Each aperture in a laser wheel is a round metal mask, held in its seat by an O-ring. This part closes the seat and compresses the ring. A wheel has seven, so 1,400 are needed a year.

Measured from the mask's axis and the holder's flat top:

- Holder top: 30.9 mm wide, reaching 14.5 mm outward and 19.5 mm inward.
- Two M3 × 10 screws at (−11.5, 11.5) and (11.5, −11.5), with 0.7 mm spring washers and 5.5 mm heads; at least 6 mm of thread in the holder.
- The mask's 23 mm collar rises 1.2 mm above the holder. Its 21.5 mm face has its edge at 2.4 mm, which should lie below the surrounding surface.
- O-ring: centred on a 25.5 mm circle, pushing up with an estimated 160 N.
- Light leaves the face 12° off axis and must pass freely.

A flat plate is enough, because the O-ring takes up the variation in mask thickness and the cap can seat solidly on the holder. It starts as a laser-cut blank of 3 mm aluminium sheet; the window is then milled and the screw holes drilled in a jig. Tumbling and anodising finish it.

Three millimetres puts the top 0.6 mm above the edge of the mask's face, which shelters it. It also leaves 6.3 mm of each 10 mm screw for the holder.

The 23.5 mm window clears the collar by 0.25 mm all round and still covers the O-ring's centre line. A 0.3 mm chamfer underneath guides the collar in. The outline is 29 mm square, so the screw heads stay inside it, and its corners are cut back by 2 mm. The 3.4 mm screw holes leave room for the window to find the collar.

The part in FreeCAD (millimetres):

```python
"""Cap."""

import FreeCAD as App
import Part
from FreeCAD import Vector

EDGE = 0.3
CAP_W = 29
CAP_T = 3
CAP_CORNER = 2
WINDOW_D = 23.5
SCREW_XY = 11.5
CAP_HOLES = ((-SCREW_XY, SCREW_XY), (SCREW_XY, -SCREW_XY))
M3 = 3
CLEAR = {M3: 3.4}


def circles(shape, d):
    return [e for e in shape.Edges if isinstance(e.Curve, Part.Circle) and abs(2 * e.Curve.Radius - d) < 0.001]


h = CAP_W / 2
c = h - CAP_CORNER
plan = Part.makePolygon([
    Vector(h, -c, 0),
    Vector(h, c, 0),
    Vector(c, h, 0),
    Vector(-c, h, 0),
    Vector(-h, c, 0),
    Vector(-h, -c, 0),
    Vector(-c, -h, 0),
    Vector(c, -h, 0),
    Vector(h, -c, 0),
])
cap = Part.Face(plan).extrude(Vector(0, 0, CAP_T))
cap = cap.cut(Part.makeCylinder(WINDOW_D / 2, CAP_T + 2, Vector(0, 0, -1)))
# Lead-in for the mask's collar
cap = cap.makeChamfer(EDGE, [min(circles(cap, WINDOW_D), key=lambda e: e.CenterOfMass.z)])
for x, y in CAP_HOLES:
    cap = cap.cut(Part.makeCylinder(CLEAR[M3] / 2, CAP_T + 2, Vector(x, y, -1)))

result = cap
Part.show(result)
```
